On our glass lifter, a hand lever swings a cam inside the hollow lift bar to free the tilt latch. Your part is the fixed stop that ends the cam's swing both ways.

Datum is the bar's middle plane. The bar is steel tube, 75 mm wide outside with 3 mm walls. The stop crosses it 26 mm below the lever's shaft and parallel to it. The cam is 8 mm thick, centred 23 mm to the right. Its faces and the holes in the walls will be made to your size, up to 10 mm.

A 400 N pull on the lever, 96 mm from its shaft, arrives at the stop as 1,480 N. Rain gets into the tube. The stop has to come out when the cam is replaced. 400 a year.

The load sits close to one wall, so this is a beam problem. Between wall middles 72 mm apart, with the cam 13 mm from one of them, the moment is 1,480 × 59 × 13 / 72 = 15.8 N m. On a 7.94 mm pin that makes about 320 MPa. Mild steel at 235 MPa would bend; tempered 42CrMo4 has ample reserve and needs no thicker pin.

The pin is turned from bar and zinc plated against the rain. A head 12 mm across and 2.5 mm thick stops it at one wall. The shank is 76 mm long, 1 mm more than the bar's width, so it slips in without clamping the tube. Beyond the far wall a 6 mm groove takes an E-clip. With the clip off, the pin pulls straight out. A 0.4 mm chamfer leads it through the holes.

The part in CadQuery (millimetres):

```python
"""Stop pin. z = 0 is under the head, on the bar's right; z runs left, and the bar's middle plane is at z = 38."""

import cadquery as cq

CLIP_GROOVE = {6: 0.75, 8: 1.05}  # DIN 6799: diameter and width
BAR_W = 75
STOP_PIN_D = 8
STOP_PIN_GRIP = BAR_W + 1

d = STOP_PIN_D
grip = STOP_PIN_GRIP
groove = 6
head = 12
high = 2.5

d, end = d - 0.06, grip + 3.5
pin = (
    cq.Workplane("XY")
    .circle(head / 2)
    .extrude(-high)
    .union(cq.Workplane("XY").circle(d / 2).extrude(end))
    .faces(">Z")
    .edges()
    .chamfer(0.4)
)
clip_groove = (
    cq.Workplane("XY", origin=(0, 0, grip))
    .circle(head / 2)
    .circle(groove / 2)
    .extrude(CLIP_GROOVE[groove])
)

result = pin.cut(clip_groove)
```
